- Cross member in a vehicle's tower frame; the drive wheel's suspension pushes up against it.
- It fits between two square posts, 40 wide, whose inner faces are 717 mm apart. Positions are from the middle between them.
- Underneath, two spring seats are welded on at 120 left and right, and two rubber-buffer posts at 60 left and right.
- An M12 rod that limits the wheel's drop hangs vertically at 185 on the right, with a nut on top and a sleeve below.
- Each spring pushes with 0.7 kN at rest and 1.0 kN at full travel. On a high bump each buffer adds 0.9 kN.
- The frame is welded and then powder coated.
- One per vehicle, 50 a year.

With both ends taken as free to tilt, the worst moment is 1.0 kN x 238 mm from a spring plus 0.9 kN x 298 mm from a buffer, about 510 N m. A 40 x 40 x 3 tube of S235 has a section modulus of about 4,700 mm³, so it sees roughly 110 MPa.

The tube is as wide as the posts, so its faces are flush with theirs and easy to weld. It is sawn square to 717 mm. The flat underside takes the seats and buffer posts without any preparation.

The only machining is one 13.5 mm hole through both walls, 185 mm from the middle, for the M12 rod. It also lets hot air out of the tube, which the posts otherwise close at both ends during welding and coating.

The model, in build123d:

```python
"""Spring tube, drawn along z from its middle: +x is up, and -z is the vehicle's right."""

from build123d import *

HALF = 400  # half the tower's width
SKIN = 1.5
INSIDE = HALF - SKIN
TUBE, TUBE_WALL, TUBE_R = 40, 3, 6
CROSS_HALF = INSIDE - TUBE
DROP_Y = -185
CLEAR = {3: 3.4, 4: 4.5, 5: 5.5, 6: 6.6, 8: 9, 10: 11, 12: 13.5}  # clearance holes
UP = (Align.CENTER, Align.CENTER, Align.MIN)


def outline(plane, corners):
    """A polygon; a corner (u, v, r) is rounded."""
    with BuildSketch() as sketch:
        Polygon(*[c[:2] for c in corners], align=None)
        for u, v, radius in (c for c in corners if len(c) > 2):
            fillet(sketch.vertices().sort_by_distance((u, v, 0))[0], radius)
    return plane * sketch.sketch


def slab(plane, corners, thickness, mode=Mode.ADD):
    extrude(outline(plane, corners), amount=thickness, dir=plane.z_dir, mode=mode)


def rounded(u, v, radius):
    """Corners of a rectangle over the spans u and v."""
    return [(a, b, radius) if radius else (a, b) for a, b in ((u[0], v[0]), (u[1], v[0]), (u[1], v[1]), (u[0], v[1]))]


def window(plane, centre, size, radius, depth):
    slab(plane, rounded(*[(c - s / 2, c + s / 2) for c, s in zip(centre, size)], radius), depth, Mode.SUBTRACT)


def holes(plane, points, diameter, depth):
    with Locations(*[plane.location * Pos(*p) for p in points]):
        Cylinder(diameter / 2, depth, align=UP, mode=Mode.SUBTRACT)


def square_tube(length):
    """40 x 40 x 3 tube along z, about its middle."""
    start, half = Plane.XY.offset(-length / 2), TUBE / 2
    slab(start, rounded((-half, half), (-half, half), TUBE_R), length)
    window(start, (0, 0), (TUBE - 2 * TUBE_WALL,) * 2, TUBE_R - TUBE_WALL, length)


with BuildPart() as part:
    square_tube(2 * CROSS_HALF)
    holes(Plane.YZ.offset(-TUBE / 2), [(0, DROP_Y)], CLEAR[12], TUBE)

result = part.part
```
